This is the alignment piece on top of a prosthetic foot. Measured up from the centre of its 25 mm dome radius, a receiver seats on the dome between 14.5 and 18 mm from the axis. Four M8 set screws, at right angles to each other, bear square on flanks undercut by 14°, at a height of 29.5 mm. The standard asks for 17 mm across the flanks at the top, at 35 mm. The receiver's cavity is 29 mm across and 38 mm high and has to tilt 7° any way. Below, the foot's adapter has its flat face at 14 mm, with a 16 mm bore 12.5 mm deep, a 10.5 mm bolt hole through its floor and a 4 mm dowel hole 12 mm to the inner side. A 150 kg wearer puts 1,470 N and 176 Nm of bending through it at toe-off, outdoors and in sweat. 2,500 a year.

The bending leaves through the set screws, whose line of force passes 30.3 mm from the dome's centre: 176 Nm / 30.3 mm = 5.8 kN. That asks for a hard, rust-resistant steel, so I take tempered 420. The piece is turned from bar and its four flanks are milled.

The undercut makes a neck 12.2 mm square. The screw's force bends it on a lever of about 6 mm, or 35 Nm on 303 mm³, which is about 116 MPa before the screws' own tension. A sharp root would multiply this, so each flank runs into the dome over a 3 mm radius.

A 16 mm pilot, 12 mm long, takes shear in the adapter, and a reamed 4 mm hole for the dowel sets the flanks square to the foot. An M10 thread enters from the pilot's end, 12.3 mm deep. Its drill point ends almost 6 mm under the narrowest part of the neck, which stays solid.

CAD program (FreeCAD, mm):

```python
"""Foot pyramid."""

import math
import FreeCAD as App
import Part
from FreeCAD import Vector

UP = Vector(0, 0, 1)


def tan(degrees):
    return math.tan(math.radians(degrees))


FOOT_DOME_Z = 145
DOME_R, DOME_BASE_R, PYRAMID_NECK, PYRAMID_TOP, PYRAMID_W, FLANK = 25, 20, 23, 35, 17, 14
ROOT_R, ROOT_FLOOR = 3, 22  # each flank runs into the dome over this radius
PILOT_D = 16
FOOT_PILOT = 12
DOWEL = (4, 10)
DOWEL_Y = 12
ADAPTER_TOP = 159
RUN = 0.03  # running clearance, off the shaft


def dome(r):
    return math.sqrt(DOME_R**2 - r**2)


def flank_x(z):
    return PYRAMID_W / 2 - (PYRAMID_TOP - z) * tan(FLANK)


def pyramid_blank(base, pilot):
    """The turned blank of a pyramid, whose flange lies on z = base."""
    r, tip, blank = (PILOT_D - RUN) / 2, base - pilot, dome(PYRAMID_NECK)
    flange = Part.makeCylinder(DOME_BASE_R, PYRAMID_NECK - base, Vector(0, 0, base))
    return flange.common(Part.makeSphere(DOME_R)).multiFuse([
        Part.makeCone(r - 0.7, r, 0.7, Vector(0, 0, tip)),
        Part.makeCylinder(r, pilot - 0.7, Vector(0, 0, tip + 0.7)),
        Part.makeCylinder(blank, PYRAMID_TOP - 0.5 - PYRAMID_NECK, Vector(0, 0, PYRAMID_NECK)),
        Part.makeCone(blank, blank - 0.5, 0.5, Vector(0, 0, PYRAMID_TOP - 0.5)),
    ]).removeSplitter()


FOOT_FLANGE = ADAPTER_TOP - FOOT_DOME_Z


def drill_body(at, d, depth, pitch=0, drilled=0):
    """What a hole takes away; reamed holes and the core holes of small threads end in the drill's point."""
    core, bottom = (d - pitch) / 2, drilled or depth
    body = Part.makeCylinder(d / 2, depth, at)
    if drilled:
        body = body.fuse(Part.makeCylinder(core, drilled - depth, at + UP * depth))
    return body.fuse(Part.makeCone(core, 0, 0.6 * core, at + UP * bottom)).removeSplitter()


pyramid = pyramid_blank(FOOT_FLANGE, FOOT_PILOT)
pyramid = pyramid.cut(drill_body(Vector(0, DOWEL_Y, FOOT_FLANGE), DOWEL[0], 5))
pyramid = pyramid.cut(drill_body(Vector(0, 0, FOOT_FLANGE - FOOT_PILOT), 10, 12.3, 1.5, 14.6))

# flank profile, with its root rounded
root = Vector(flank_x(ROOT_FLOOR), -15, ROOT_FLOOR)
top = Vector(PYRAMID_W / 2, -15, PYRAMID_TOP)
a, b = (top - root).normalize(), Vector(1, 0, 0)
half = math.radians(90 - FLANK) / 2
reach, rise = ROOT_R / math.tan(half), ROOT_R / math.sin(half) - ROOT_R
start, middle, end = root + a * reach, root + (a + b).normalize() * rise, root + b * reach
outer = [end, Vector(15, -15, ROOT_FLOOR), Vector(15, -15, PYRAMID_TOP), top, start]
edges = [Part.Arc(start, middle, end).toShape()]
edges += [Part.LineSegment(p, q).toShape() for p, q in zip(outer, outer[1:])]
flank = Part.Face(Part.Wire(edges)).extrude(Vector(0, 30, 0))

for k in range(4):
    pyramid = pyramid.cut(flank.rotated(Vector(0, 0, 0), UP, 90 * k))

result = pyramid.removeSplitter()
Part.show(result)
```
